- Houses a drone's flight control board, dry and shielded from vibration.
- Datum: the centre of the box's underside; z up.
- Board: 88 × 62 × 1.6 mm, M3 screws on a 78 × 52 mm pattern, with parts on both faces. Plugs on top pull out upward.
- 19 leads, 2.5 to 3 mm thick and 4 mm apart, leave through one side in a split rubber gland 82 mm wide and 6 mm thick. The lid squeezes it.
- Lid: 3 mm flat sheet on a 1.5 mm foam gasket that should be squeezed by a third.
- Four gel mounts with M4 studs: x = ±52, y = ±15. Each has 0.7 N/mm; box and contents should ride near 15 Hz.
- Neighbouring units leave 128 mm along x.
- Hosed down from outside. 400 a year.

The gel mounts want mass: four at 0.7 N/mm under 0.34 kg give 14 Hz. A box milled from solid 6061 supplies some of it, spreads heat and has no seams. At 400 a year it also avoids a casting tool.

The outside is 116 × 74 × 25.5 mm, leaving 6 mm to each neighbour. The end walls are 12 mm thick, so the M4 mounts screw in from below and the M3 lid screws from above without piercing the room.

The board lies on four corner ledges at z = 8, with a 6 mm deep space for parts beneath and a 2 mm floor. Its screw holes are blind. One long wall is 6 mm thick and has a notch 82 mm wide and 7 mm deep for the gland.

Four bosses stand 1 mm above the rim. The lid stops on them, so the foam is always squeezed from 1.5 to 1 mm, however hard the screws are driven.

CAD program (CadQuery, mm):

```python
"""Electronics box."""

import cadquery as cq

SIDES = (-1, 1)
BOX_SIZE = (116, 74, 25.5)
BOX_WALL = 2.5
BOX_BACK = 6
BOX_BOSS = (6, 1)
BOX_CORNERS = [(a * 52, b * 31) for a in SIDES for b in SIDES]
DAMPERS = [(a * 52, b * 15) for a in SIDES for b in SIDES]
CONTROL_SIZE = (88, 62)
CONTROL_Y = -2
CONTROL_Z = 8
CONTROL_THREAD = 5.2
CONTROL_HOLES = [(a * 39, b * 26) for a in SIDES for b in SIDES]
BOX_NOTCH = (82, 7)

BOX_FLOOR, BOX_ROOM_HALF, BOX_LEDGE = 2, CONTROL_SIZE[0] / 2 + 2, 6
BOX_ROOM_Y = (BOX_WALL - BOX_SIZE[1] / 2, BOX_SIZE[1] / 2 - BOX_BACK)
BOX_SCREWS = [(x, y + CONTROL_Y) for x, y in CONTROL_HOLES]

(w, d, h), (front, back), (boss, boss_h) = BOX_SIZE, BOX_ROOM_Y, BOX_BOSS
x, y = (size - BOX_LEDGE for size in CONTROL_HOLES[-1])
room_y = (front + back) / 2

room = (
    cq.Workplane("XY", origin=(0, room_y, CONTROL_Z))
    .rect(2 * BOX_ROOM_HALF, back - front)
    .extrude(h - CONTROL_Z)
    .edges("|Z")
    .fillet(4)
)
under = (
    cq.Workplane("XY", origin=(0, room_y, BOX_FLOOR))
    .rect(2 * x, back - front)
    .extrude(CONTROL_Z - BOX_FLOOR)
    .union(
        cq.Workplane("XY", origin=(0, CONTROL_Y, BOX_FLOOR))
        .rect(2 * BOX_ROOM_HALF, 2 * y)
        .extrude(CONTROL_Z - BOX_FLOOR)
    )
    .edges("|Z")
    .fillet(4)
)
notch = (
    cq.Workplane("XY", origin=(0, d / 2, h - BOX_NOTCH[1]))
    .rect(BOX_NOTCH[0], 3 * BOX_BACK)
    .extrude(BOX_NOTCH[1])
)
bosses = cq.Workplane("XY", origin=(0, 0, h)).pushPoints(BOX_CORNERS).circle(boss / 2).extrude(boss_h)

screw_holes = (
    cq.Workplane("XY", origin=(0, 0, CONTROL_Z)).pushPoints(BOX_SCREWS).circle(3 / 2).extrude(-CONTROL_THREAD)
)
corner_holes = cq.Workplane("XY", origin=(0, 0, h + boss_h)).pushPoints(BOX_CORNERS).circle(3 / 2).extrude(-9)
damper_holes = cq.Workplane("XY").pushPoints(DAMPERS).circle(4 / 2).extrude(11)

result = (
    cq.Workplane("XY")
    .rect(w, d)
    .extrude(h)
    .edges("|Z")
    .fillet(6)
    .cut(room)
    .cut(under)
    .cut(notch)
    .cut(screw_holes)
    .union(bosses)
    .cut(corner_holes)
    .cut(damper_holes)
)
```
